- Job: shut three openings in the wall of a round gear chamber, each 72 wide and 19 high, and hold a proximity switch that looks inward.
- Datum: chamber axis, and the joint between the housing's halves at z = 0, mm.
- The housing halves form a groove of 168 diameter from z −9.5 to 9.5.
- Inside, a steel target sweeps a circle of radius 77.
- Outside, two upright shafts pass with their nearest surface at radius 84.7.
- The three openings face left, right and rear. At the front (−Y), between the shafts, a fourth one, 30 wide and 19 high, leads to the dry motor bay. The ring shuts it too. Outside the ring it is 23 high, from z −11.5 to 11.5, out to 93 from the axis, so that the switch's nut can turn: its corners reach z = 10.
- Switch: M8 x 1 body with a nut 13 across flats, pointing at the axis at z = 2.5, sensing face at radius 77.6.
- No load beyond the switch and its nut. Grease inside, dust and mop water outside.
- One per module, 400 a year.

The groove and the passing shafts leave room for only a thin wall. I turn the ring from S355 tube to 167.9 outside and 160 inside, 18.9 high. That leaves 0.05 mm all round for the sealant that beds it, and 3 mm between the bore and the sweeping target.

Steel suits the switch's thread, because the wall is all the thread there is. A flat spot-faced at 83.5 from the axis gives the nut a square seat and leaves 3.5 mm, or three and a half turns of M8 x 1. The thread also sets the switch's distance from its target.

The ring gets 8 µm of zinc, passivated black, since it shows through the openings. Blackening alone would let mop water rust it, and rust creeps under the sealant. The zinc takes under 0.01 of the 0.05 mm left for the sealant. The thread is plugged in the bath, so that it keeps its size; it can stay bare, between the grease and the dry motor bay. The model below holds only the ring's shape; the front opening's height of 23 outside the ring is cut in the housing's halves.

The model, in OpenSCAD:

```openscad
// Guard ring. Shuts the windows and carries the proximity switch.

$fn = 360;
eps = 0.01;

LEAD_IN = 0.4;
WHEEL_D = 145;
AXLE_Z = WHEEL_D / 2;
SPLIT_Z = 167.5;  // heights inside the box count from the joint of its halves

// Gears: [module, teeth]
SHAFT_GEAR = [1.5, 15];
IDLER_GEAR = [1.5, 26];
WHEEL_GEAR = [1.5, 63];

function pitch_d(gear) = gear[0] * gear[1];
function centre_distance(a, b) = (pitch_d(a) + pitch_d(b)) / 2;

IDLER_H = AXLE_Z + centre_distance(WHEEL_GEAR, IDLER_GEAR) - SPLIT_Z;
PINION_H = IDLER_H + centre_distance(IDLER_GEAR, SHAFT_GEAR);

GUARD_D = 168;
GUARD_BORE = 160;
WINDOW_H = 19;
// before plating: 8 µm of zinc, passivated black, but none in the thread
RING_D = GUARD_D - 0.1;
RING_H = WINDOW_H - 0.1;

SWITCH_FLAT = -83.5;
SWITCH_FLAT_SIZE = [30, 36];  // x and height as seen from the front
SWITCH_THREAD_D = 8;  // threads stand at their major diameter
SWITCH_THREAD_DEPTH = 4.5;


// The half section of the ring, all four corners chamfered.
module half_section() {
    wall = (RING_D - GUARD_BORE) / 2;
    translate([(RING_D + GUARD_BORE) / 4, 0])
        hull() {
            square([wall, RING_H - 2 * LEAD_IN], center = true);
            square([wall - 2 * LEAD_IN, RING_H], center = true);
        }
}

module switch_flat() {
    depth = GUARD_D / 2 + SWITCH_FLAT;
    translate([-SWITCH_FLAT_SIZE[0] / 2, -GUARD_D / 2, -SWITCH_FLAT_SIZE[1] / 2])
        cube([SWITCH_FLAT_SIZE[0], depth, SWITCH_FLAT_SIZE[1]]);
}

module switch_thread() {
    translate([0, SWITCH_FLAT - eps, PINION_H])
        rotate([-90, 0, 0])
            cylinder(d = SWITCH_THREAD_D, h = SWITCH_THREAD_DEPTH + eps);
}


difference() {
    rotate_extrude() half_section();
    switch_flat();
    switch_thread();
}
```
